After a motor's stator is wound, each of its slots must be closed toward the rotor and its two coils kept apart electrically. The slot runs through a 42 mm iron core and a 4 mm plastic insulator on each end of it, and has a 0.25 mm liner, 50 mm long, whose two lips leave a 3.2 mm gap at the mouth; inside, the liner is about 9.7 mm wide at the lips and 14.8 mm deep, the coils start 1.5 mm above the lips, and 3 mm stays free between them. The part enters from the end of the slot, must give 4 mm of creepage from copper to iron and keep the end turns apart too, and lives in a winding that trips at 130 °C; 36,000 a year.

One moulded tee does both jobs. Its foot closes the mouth and its web runs along the way that the winding needle left between the coils. PBT with 30 % glass insulates and is stiff enough to be pushed in lengthwise.

The foot is 8.8 x 1 mm, so it laps each liner lip by 2.8 mm. Creepage runs down the foot's edge, under it and around the lip: 1 + 2.8 + 0.25 = 4.05 mm with the foot in the middle. Pushed against one side of the liner, it laps the other lip by 0.45 mm less, which leaves 3.6 mm from the foot's top. The foot stays about 0.5 mm below the coils, so the path from the copper is still at least 4.1 mm.

The web is 1.6 mm at its root and narrows by 1° a side for the mould, which leaves play in the 3 mm way. The whole tee is 14.65 mm high, 0.15 mm short of the liner's bottom. The foot is 58 mm long and the web 57 mm, so at each end they stand 4 and 3.5 mm past the liner, where the web parts the end turns. Rounded corners on the foot help it start into the slot.

The model, in FreeCAD:

```python
"""Slot wedge. A tee that slides in after winding: its foot shuts the liner, and its web parts the two coils in the needle's way."""

import math

import FreeCAD as App
import Part
from FreeCAD import Vector

DRAFT = 1
SHEET_T = 0.35
SHEETS = 120
STACK = SHEETS * SHEET_T
SLOT_TOP = 37.2  # along the slot's middle, from the axis
SLOT_BOTTOM = 52.5
LINER_T = 0.25
WEDGE = (8.8, 1)  # wide, thick; it laps both lips of the liner, which gives over 4 mm of creepage
SEPARATOR_T = 1.6  # the wedge's web between the two coils of a slot, at its root
SEPARATOR_PLAY = 0.15  # to the liner's bottom
SEPARATOR_OUT = 4  # the foot, past the insulators; the web, between the end turns, stands out 0.5 less
INSULATOR_T = 4  # also the creepage round the liner's ends
SLOT_L = STACK + 2 * INSULATOR_T
WEDGE_L = SLOT_L + 2 * SEPARATOR_OUT
WEDGE_H = SLOT_BOTTOM - SLOT_TOP - 2 * LINER_T - SEPARATOR_PLAY


def rounded_rectangle(length, width, radius, z):
    x, y = length / 2, width / 2
    cx, cy = x - radius, y - radius
    up = Vector(0, 0, 1)
    return Part.Wire([
        Part.makeLine(Vector(-cx, -y, z), Vector(cx, -y, z)),
        Part.makeCircle(radius, Vector(cx, -cy, z), up, 270, 360),
        Part.makeLine(Vector(x, -cy, z), Vector(x, cy, z)),
        Part.makeCircle(radius, Vector(cx, cy, z), up, 0, 90),
        Part.makeLine(Vector(cx, y, z), Vector(-cx, y, z)),
        Part.makeCircle(radius, Vector(-cx, cy, z), up, 90, 180),
        Part.makeLine(Vector(-x, cy, z), Vector(-x, -cy, z)),
        Part.makeCircle(radius, Vector(-cx, -cy, z), up, 180, 270),
    ])


foot = Part.Face(rounded_rectangle(WEDGE_L, WEDGE[0], 2, 0)).extrude(Vector(0, 0, WEDGE[1]))

inset = (WEDGE_H - WEDGE[1]) * math.tan(math.radians(DRAFT))
web = Part.makeLoft([
    rounded_rectangle(WEDGE_L - 1, SEPARATOR_T, 0.6, WEDGE[1]),
    rounded_rectangle(WEDGE_L - 1 - 2 * inset, SEPARATOR_T - 2 * inset, 0.6 - inset, WEDGE_H),
], True, True)

wedge = foot.fuse(web).removeSplitter()

result = wedge
Part.show(result)
```
